A rehabilitation glove closes round the wrist with a soft band, which lands on a loop-faced flap under the heel of the palm. This part sits on the inside of the band and makes the closure.

- Wrists from 150 to 210 mm round, so the landing point moves by 60 mm.
- At either end of that range, only 15 mm of overlap along the band can be counted on.
- It must hold 10 N along the band, the worst tug on the glove's air hose.
- The band is 40 mm wide here, and soft. The part is sewn to it.
- One-handed opening and closing, daily, next to a damp hand.
- 30,000 a year.

The flap already offers loops, so the part is hook tape, 1 mm thick, cut on a steel-rule die.

Width comes from the band: 30 mm leaves about 5 mm of soft cloth on each side, so that the band's own edges stay soft against the skin. Strength is then no problem. With 15 mm of overlap, 30 x 15 mm less two round corners leaves 4.3 cm², which carries 10 N at 2.3 N/cm², against some 7 N/cm² that such tape holds in shear.

Length is set by the range of wrists. At 58 mm the tape is nearly as long as the 60 mm over which the landing point moves, so that it still reaches the flap near either end; the overlap there is to be tried on wrists. The corners have a 6 mm radius, because a square corner is where hook tape starts to peel and scratch.

The soft edges don't keep the hooks off the skin along the tape's length. Where only 15 mm overlaps, the other 43 mm lies past the flap, and bare hooks would rub the wrist. So a loose cover is asked of the designer of the hand wrap, to which band and flap belong: 34 mm wide and 45 mm long, cut from the flap's own loop-faced cloth. It laps the tape by 2 mm at both sides and at the end, and stays 3 mm inside the band's edges. At fitting it is trimmed to the wrist and pressed, loops to the hooks, over those that the flap leaves bare; they keep it in place when the band is opened.

CAD program (build123d, mm):

```python
"""Flap hook. Hook tape inside the wrist band; it grips the palm flap."""

import math
from build123d import *

HOOK_T = 1
FLAP_HOOK = (58, 30, 6)  # a loose cover goes over the hooks that the flap leaves bare


def pattern(corners, holes=()):
    """A flat pattern from its corners, less its holes."""
    with BuildSketch() as flat:
        for points, mode in [(corners, Mode.ADD), *[(hole, Mode.SUBTRACT) for hole in holes]]:
            with BuildSketch(mode=mode) as outline:
                with BuildLine():
                    Polyline([p[:2] for p in points], close=True)
                make_face()
                for x, y, radius in points:
                    if radius:
                        fillet(outline.vertices().sort_by_distance((x, y, 0))[0], radius)
    return flat.sketch


def fold_line(fold):
    return Pos(fold.x, fold.y) * Rot(0, 0, fold.heading)


def allowance(fold, t):
    return math.radians(abs(fold.angle)) * (fold.radius + t / 2)


def fold_station(fold, t, share):
    """Where the cloth lies after that share of a fold."""
    centre = t + fold.radius if fold.angle > 0 else -fold.radius
    return fold_line(fold) * Pos(0, -allowance(fold, t) / 2, centre) * Rot(share * fold.angle, 0, 0) * Pos(0, 0, -centre)


def flap(fold, t):
    """Takes the flat pattern beyond a fold to its folded place."""
    return fold_station(fold, t, 1) * Pos(0, -allowance(fold, t) / 2) * fold_line(fold).inverse()


def beyond_line(fold, past):
    return fold_line(fold) * Pos(0, past + 500) * Rectangle(1000, 1000, mode=Mode.PRIVATE)


def tabs(blank, t, chain):
    """Along a chain of folds: each fold, the cloth that it crosses, and the tab that turns with it, from the start of its roll."""
    for fold in chain:
        tab = (blank & beyond_line(fold, -allowance(fold, t) / 2)).faces().sort_by_distance((fold.x, fold.y, 0))[0]
        yield fold, blank, tab
        blank = tab


def fold_spans(fold, sheet, tab, past):
    """From where to where along a fold's line, that far beyond it, its tab has cloth."""
    cuts = (sheet & fold_line(fold) * Edge.make_line((-500, past), (500, past))).edges()
    return sorted(sorted((fold_line(fold).inverse() * Pos(cut @ end)).position.X for end in (0, 1)) for cut in cuts if tab.distance_to(cut @ 0.5) < 0.01)


def folded(blank, t, *chains):
    """A pattern of thickness t, with chains of folds that lead outward from the part that stays flat."""
    steps, middle = [], blank
    for chain in chains:
        links, place = list(tabs(blank, t, chain)), Location()
        middle -= links[0][2]
        for k, (fold, sheet, tab) in enumerate(links):
            width, sections = allowance(fold, t), []
            for share in (n / 8 for n in range(9)):
                sections.append([place * fold_station(fold, t, share) * Face(Wire.make_polygon([(a, 0, 0), (b, 0, 0), (b, 0, t), (a, 0, t)]))
                                 for a, b in fold_spans(fold, sheet, tab, (share - 0.5) * width)])
            panel, place = tab & beyond_line(fold, width / 2), place * flap(fold, t)
            steps.append((zip(*sections), place, panel - links[k + 1][2] if links[k + 1:] else panel))
    with BuildPart() as cloth:
        extrude(middle, amount=t, dir=(0, 0, 1))
        for rolls, place, panel in steps:
            for roll in rolls:
                loft(roll)
            extrude(place * panel, amount=t, dir=Plane(place).z_dir)
    return cloth.part


def oblong(width, length, radius, at=(0, 0)):
    return [(at[0] + x * width / 2, at[1] + y * length / 2, radius) for x, y in ((-1, -1), (1, -1), (1, 1), (-1, 1))]


result = folded(pattern(oblong(*FLAP_HOOK)), HOOK_T)
```
